A motorcycle mirror's foot has two hexagons that need hiding from rain and from view. Please design the cover.

Measured up from the lever perch's flat face: an adaptor hexagon, 16 mm across flats and 18.5 mm over corners, runs from 0 to 22 mm; a lock nut of the same size sits on it up to 30.4 mm; M10 thread shows to 34 mm; then comes smooth bar of 11.1 mm, 11.25 mm over its coat, straight up to 51 mm, where a 39-degree bend of 40 mm radius begins.

The cover must stay down by itself on the road. A fitter must be able to push it up the stem by hand, partly round the bend, to get two spanners in, and pull it back. It goes on over the stem's foot at assembly. It sees sun, rain and salt. Quantity: 20,000 a year.

It has to stretch over a bend and then grip again, so it is rubber: EPDM, which stands sun and water. No fastener is needed. The neck is 6 mm long with a bore of 10.6 mm, so the coated bar's 11.25 mm stretches it by 6%.

The cover is 43 mm long. Set 1 mm above the perch face, its neck lies from 38 to 44 mm, on straight bar. The hollow is 19.8 mm across at the foot and narrows slightly upward, which lets the mould's core draw. It clears the hexagons' corners by 0.7 mm at the bottom and about 0.3 mm at the top of the nut.

The wall is 2.1 mm. Outside, the body tapers from 24 to 23 mm and closes in a rounded crown that sheds water. It is compression moulded, parted at the foot.

The part in FreeCAD (millimetres):

```python
"""Boot; z = 0 is its foot, 1 mm above the perch face."""

import math

import FreeCAD as App
import Part
from FreeCAD import Vector

ROD_D = 11.112  # 7/16 in cold-drawn bar
BOOT_D, BOOT_WAIST_D, BOOT_TOP_D = 24, 23, 13.5
BOOT_L = 43
BOOT_CROWN = 8
BOOT_EDGE = 0.5
BOOT_WALL, BOOT_NECK_L, BOOT_GRIP = 2.1, 6, 0.5

foot, waist, top, neck = BOOT_D / 2, BOOT_WAIST_D / 2, BOOT_TOP_D / 2, (ROD_D - BOOT_GRIP) / 2
roof = BOOT_L - BOOT_NECK_L


def arc(centre, start, end):
    """Minor arc about centre, from start to end."""
    middle = (start - centre) + (end - centre)
    middle.normalize()
    return Part.Arc(start, centre + middle * (start - centre).Length, end).toShape()


def rims(shape, radius, z):
    """Full circular edges of this radius at height z."""
    return [
        e
        for e in shape.Edges
        if e.isClosed() and abs(e.Curve.Radius - radius) < 1e-3 and abs(e.Curve.Center.z - z) < 1e-3
    ]


# crown arc, tangent to the outer wall at the waist and aimed at the top corner
shoulder = Vector(waist, 0, BOOT_L - BOOT_CROWN)
wall = shoulder - Vector(foot, 0, 0)
inward = Vector(-wall.z, 0, wall.x)
inward.normalize()
chord = Vector(top, 0, BOOT_L) - shoulder
crown_r = chord.Length ** 2 / (2 * chord.dot(inward))
crown_centre = shoulder + inward * crown_r

# the top corner is rounded between the crown arc and the flat top
edge_z = BOOT_L - BOOT_EDGE
edge_x = crown_centre.x + math.sqrt((crown_r - BOOT_EDGE) ** 2 - (edge_z - crown_centre.z) ** 2)
edge_centre = Vector(edge_x, 0, edge_z)
outward = edge_centre - crown_centre
outward.normalize()
crown_end = crown_centre + outward * crown_r
top_start = Vector(edge_x, 0, BOOT_L)

outline = Part.makePolygon([
    top_start,
    Vector(neck, 0, BOOT_L),
    Vector(neck, 0, roof),
    Vector(waist - BOOT_WALL, 0, roof),
    Vector(foot - BOOT_WALL, 0, 0),
    Vector(foot, 0, 0),
    shoulder,
])
section = Part.Face(Part.Wire(outline.Edges + [
    arc(crown_centre, shoulder, crown_end),
    arc(edge_centre, crown_end, top_start),
]))
boot = section.revolve(Vector(0, 0, 0), Vector(0, 0, 1), 360)

boot = boot.makeFillet(3, rims(boot, waist - BOOT_WALL, roof))
boot = boot.makeFillet(
    BOOT_EDGE,
    rims(boot, foot, 0) + rims(boot, foot - BOOT_WALL, 0) + rims(boot, neck, BOOT_L),
)

result = boot
Part.show(result)
```
